In a shock absorber's piston this disc sets the rebound force at low speed: 200 to 350 N at 0.13 m/s, with 378 mm² of piston area and oil of 860 kg/m³, before the main valve opens. Measured from the piston's axis, the pressure groove in its underside runs from 4.45 to 6.95 mm radius and a flat land from there to 8 mm; two plain discs, 16 mm across, press this one against the land under a 205 N spring, and all of them slide 0.6 mm along an 8 mm spacer when the valve opens. The need is 30,000 a year.

The force comes from a small, repeatable leak, and notches in a thin disc give that more cheaply than drilled holes. The plain disc behind closes them into channels whose height is the strip's own thickness.

I use hardened spring strip, 0.3 mm thick, stamped to 16 mm so that it covers the land to its edge. The 8.2 mm bore slides on the spacer.

Six notches, 1 mm wide, run 2 mm in from the rim. They reach 6 mm radius, past the land and into the pressure groove, so each is open at both ends. Together they have 6 x 1 x 0.3 = 1.8 mm².

At 0.13 m/s the piston pushes 49 cm³/s through them at 27 m/s. With a flow coefficient of 0.7 that takes 6.5 bar, or about 250 N on 378 mm² before friction. This is to be confirmed on a test rig; the number of notches is the easy thing to change.

The model, in CadQuery:

```python
"""Bleed disc."""

import cadquery as cq

PLAY = 0.1  # on the diameter, where one piece slips over another
DISC_T = 0.3
DISC_D = 16
NOTCH_W = 1
NOTCH_L = 2
NOTCHES = 6
SPACER_D = 8
DISC_BORE = SPACER_D + 2 * PLAY

bore = DISC_BORE
thickness = DISC_T
notches = NOTCHES

disc = (
    cq.Workplane("XY")
    .circle(DISC_D / 2)
    .circle(bore / 2)
    .extrude(thickness)
    .polarArray(DISC_D / 2, 90, 360, notches)
    .slot2D(2 * NOTCH_L, NOTCH_W)
    .cutBlind(thickness)
)

result = disc
```
